- Tray of a pocket battery and inverter box; 100,000 a year. Datum: middle of the outer floor, y lengthwise, z up.
- Two AAA cells (10.5 x 44.5 mm at most), axes at x = ±5.4, z = 9.5.
- Contacts 0.5 mm thick, pushed in from above: one 19.8 mm wide with its back at y = -48.25, two 9 mm wide with backs at y = 2.05. Barbs add 0.2 mm a side. Springs press with 5 N.
- Board 21 x 43.5 x 1.2 mm, centred at y = 26, underside at z = 3.5.
- Cover from y = 2 to the end, seated at z = 15. Its 2.2 mm screws enter from below at y = 8.5 and 41; the second also holds a clip 14 x 0.6 mm.
- Sliding door over the cells: rails 23.6 x 1 mm, panel 21.6 mm wide, underside at z = 15.
- Cable grommet, neck 3.6 mm, through the far end at z = 12.1.
- Falls of 1.5 m. Room: 110 x 30 x 20 mm.

The contents drop in from above, so the case is an open ABS tray that leaves its mould the same way. ABS suits the falls. The floor and ends are 1.5 mm thick. The sides are 2 mm, which gives the door's rails a ledge to run on.

Three ribs cradle the cells. The contacts push into slots 0.1 mm narrower than themselves, and their barbs bite into the slot ends. A partition separates cells from board, with notches for the two wires.

Two bosses carry the board at z = 3.5 and pass the cover's screws. One screw head sinks into a 2 mm well. The other sits on the clip, whose root lies in a 0.6 mm recess that stops it turning.

Lips 6 mm long hold the door's outer end down. Their grooves are the only undercut, and one slide forms them. A notch open to the top takes the grommet.

The model, in CadQuery:

```python
"""Case."""

import math
import cadquery as cq

DRAFT = 1
PLAY = 0.2
EDGE_R = 0.5
BOX_W, BOX_L, BOX_R, WALL, ROOM_W = 26, 100, 2.5, 1.5, 22
RIM_Z = 15
LID_T = 2.2
LAP_T = 1
BOX_H = RIM_Z + LID_T
SPLIT_Y, LIP_L, RAIL_W = 2, 6, 23.6
DOOR_W = ROOM_W - 2 * PLAY
CELL_D, CELL_L, CELL_X, CELL_Z, CELL_ROOM = 10.3, 44.3, 5.4, 9.5, 10.7  # AAA (IEC LR03), 10.5 x 44.5 at most
CRADLES, CRADLE_H = (-42.5, -23, -3.5), 7.5
RIB_T, HOLDER_Z, HOLDER_LIP = 1.1, 5, 1.2
CONTACT_T = 0.5
CONTACT_W = 9
CONTACT_SLOT = 0.6
CONTACT_BITE = 0.1
BRIDGE_W = CONTACT_W + 2 * CELL_X
TAG_Z = 13.8
STRAP_H = 1
SPRING_L = 4
BAY_START = -48.25
BAY_END = BAY_START + 2 * CONTACT_T + SPRING_L + CELL_L + STRAP_H
BOARD_Z = 3.5
SCREW_BORE = 2.5
SCREW_WELL = 4.8
SCREW_SEAT = 2
COVER_SCREW_Y = 8.5
CLIP_SCREW_Y = 41
CLIP_W = 14
CLIP_T = 0.6
CLIP_ROOT = 6.5
RELIEF_Z = 12.1
RELIEF_NECK = 3.6


def rounded_block(width, length, radius, z, height):
    """A block with round corners, from z up or down, that narrows by the draft."""
    inset = abs(height) * math.tan(math.radians(DRAFT))
    start = cq.Sketch().rect(width, length).vertices().fillet(radius)
    end = cq.Sketch().rect(width - 2 * inset, length - 2 * inset).vertices().fillet(radius - inset)
    return (
        cq.Workplane("XY", origin=(0, 0, z))
        .placeSketch(start, end.moved(cq.Location(cq.Vector(0, 0, height))))
        .loft(ruled=True)
    )


def block(x, y, z, width, length, height, taper=0):
    """A block about x, from y and z on; a positive taper narrows it upward."""
    inset = height * math.tan(math.radians(taper))
    return (
        cq.Workplane("XY", origin=(x, y + length / 2, z))
        .rect(width, length)
        .workplane(offset=height)
        .rect(width - 2 * inset, length - 2 * inset)
        .loft(ruled=True)
    )


fittings = cq.Workplane("XY")
for y in CRADLES:
    fittings = fittings.union(block(0, y - RIB_T / 2, 0, BOX_W, RIB_T, CRADLE_H, taper=0.5))
cells = (
    cq.Workplane("XZ", origin=(0, CRADLES[0], CELL_Z + (CELL_ROOM - CELL_D) / 2))
    .pushPoints([(CELL_X, 0), (-CELL_X, 0)])
    .circle(CELL_ROOM / 2)
    .extrude(CRADLES[-1] - CRADLES[0] + RIB_T, both=True)
)
fittings = fittings.cut(cells)
fittings = fittings.union(block(0, BAY_END, 0, BOX_W, WALL, RIM_Z, taper=0.5))  # partition
holder = CONTACT_SLOT + RIB_T
fittings = fittings.union(block(0, BAY_START - 1, 0, BOX_W, holder + 1, HOLDER_Z, taper=0.5))
fittings = fittings.union(block(0, BAY_END - holder, 0, BOX_W, holder + 1, HOLDER_Z, taper=0.5))
for x in (CELL_X, -CELL_X):  # wire notches
    fittings = fittings.cut(block(x, BAY_END - 1, TAG_Z - 1, 2, WALL + 2, RIM_Z, -3))
for y, bore in ((COVER_SCREW_Y, SCREW_WELL), (CLIP_SCREW_Y, SCREW_BORE)):
    boss = cq.Solid.makeCone(bore / 2 + WALL, bore / 2 + WALL - 0.1, BOARD_Z, cq.Vector(0, y, 0))
    fittings = fittings.union(cq.Workplane(obj=boss))
fittings = fittings.intersect(
    cq.Workplane("XY", origin=(0, 0, WALL / 2))
    .rect(BOX_W - WALL, BOX_L - WALL)
    .extrude(BOX_H)
    .edges("|Z")
    .fillet(BOX_R - WALL / 2)
)

case = (
    rounded_block(BOX_W, BOX_L, BOX_R, RIM_Z, -RIM_Z)
    .union(rounded_block(BOX_W, BOX_L, BOX_R, RIM_Z, LID_T))
    .faces("<Z")
    .edges()
    .fillet(1)
)
room = (
    rounded_block(ROOM_W, BOX_L - 2 * WALL, BOX_R - WALL, BOX_H, WALL - BOX_H)
    .faces("<Z")
    .edges()
    .fillet(EDGE_R)
)
case = case.cut(room).union(fittings)

for x, y, way, w in (
    (0, BAY_START, 1, BRIDGE_W),
    (CELL_X, BAY_END, -1, CONTACT_W),
    (-CELL_X, BAY_END, -1, CONTACT_W),
):  # slots for the contacts
    case = case.cut(
        block(x, min(y, y + way * CONTACT_SLOT), WALL, w - CONTACT_BITE, CONTACT_SLOT, HOLDER_Z, -0.6)
    )
    case = case.cut(
        block(x, min(y, y + way * 2 * holder), WALL, w - 2 * HOLDER_LIP, 2 * holder, HOLDER_Z, -DRAFT)
    )

# seat of the cover
case = case.cut(block(0, SPLIT_Y - PLAY, RIM_Z, 2 * BOX_W, BOX_L, BOX_H, -3))
# way of the door
case = case.cut(block(0, -BOX_L, RIM_Z, DOOR_W + 2 * PLAY, BOX_L, BOX_H, -3))
# ledges that carry its rails
case = case.cut(block(0, LIP_L - BOX_L / 2, RIM_Z, RAIL_W + 2 * PLAY, BOX_L / 2, BOX_H, -DRAFT))
# grooves under the lips that hold them down
case = case.cut(block(0, -BOX_L, RIM_Z, RAIL_W + 2 * PLAY, BOX_L, LAP_T + PLAY))
# notch for the strain relief
case = case.cut(
    block(0, BOX_L / 2 - 2 * WALL, RELIEF_Z - RELIEF_NECK / 2, RELIEF_NECK, 4 * WALL, BOX_H, -3)
)
# recess that keys the clip
case = case.cut(
    block(0, CLIP_SCREW_Y - CLIP_ROOT - PLAY, 0, CLIP_W + 2 * PLAY, 2 * (CLIP_ROOT + PLAY), CLIP_T, DRAFT)
)

well = cq.Solid.makeCone(SCREW_WELL / 2 + 0.1, SCREW_WELL / 2, SCREW_SEAT, cq.Vector(0, COVER_SCREW_Y, 0))
bores = (
    cq.Workplane("XY")
    .pushPoints([(0, COVER_SCREW_Y), (0, CLIP_SCREW_Y)])
    .circle(SCREW_BORE / 2)
    .extrude(BOARD_Z)
)
result = case.cut(cq.Workplane(obj=well)).cut(bores)
```
